On a small tracked robot, the front idler wheel stands off the hull wall on an M5 bolt. This part fills the gap along the bolt.

Distances are from the wall's outer face. A flange nut and a washer take up the first 6 mm. The washer behind the wheel's bearing begins at 21.5 mm. Both washers are 10 mm across. The wheel's middle is at 28.5 mm, where the track can pull sideways on the bolt with 45 N. The bolt squeezes the stack with 750 N, and the joint must not open under the pull. The part doesn't turn. It works indoors, in dust, and costs should be low. Order quantity: 2,000 a year.

The gap sets the length at 15.5 mm. The outside is 10 mm, the same as the washers, so the whole end face is supported. The bore is 5.2 mm, for easy assembly on the bolt.

Nylon rod is cheap, turns fast and needs no finish, provided it bears the clamp load. With 0.2 mm edge chamfers the end face is 51 mm², so 750 N makes 15 MPa.

The pull acts 22.5 mm beyond the inner end, which gives 1.0 N m and about 13 MPa of bending there. That is below the clamp pressure, so the joint stays closed. The margin is small, and nylon creeps, so the bolt should be checked when the track is adjusted.

The model, in CadQuery:

```python
"""Idler spacer. z runs outward along the bolt from the spacer's inner end, 6 mm from the wall; the Y values are measured from the robot's middle."""

import cadquery as cq

FLANGE_NUT_H = 5
HULL_Y = 71  # outer face of a side plate
TRACK_Y = 99.5
WHEEL_W = 10
BEARING_LIP = 1
WASHER_T = 1
WHEEL_Y = TRACK_Y - WHEEL_W / 2  # inner face
INNER_WASHER_Y = WHEEL_Y - BEARING_LIP - WASHER_T  # it spreads the inner ring's push over the nylon's whole face
SPACER_D, SPACER_BORE, SPACER_L, SPACER_EDGE = 10, 5.2, INNER_WASHER_Y - HULL_Y, 0.2
IDLER_SPACER_L = SPACER_L - FLANGE_NUT_H - WASHER_T  # less the flange nut and the washer next to the wall
length = IDLER_SPACER_L

result = (
    cq.Workplane("XY")
    .circle(SPACER_D / 2)
    .extrude(length)
    .edges("%CIRCLE")
    .chamfer(SPACER_EDGE)
    .faces(">Z")
    .workplane()
    .hole(SPACER_BORE)
)
```
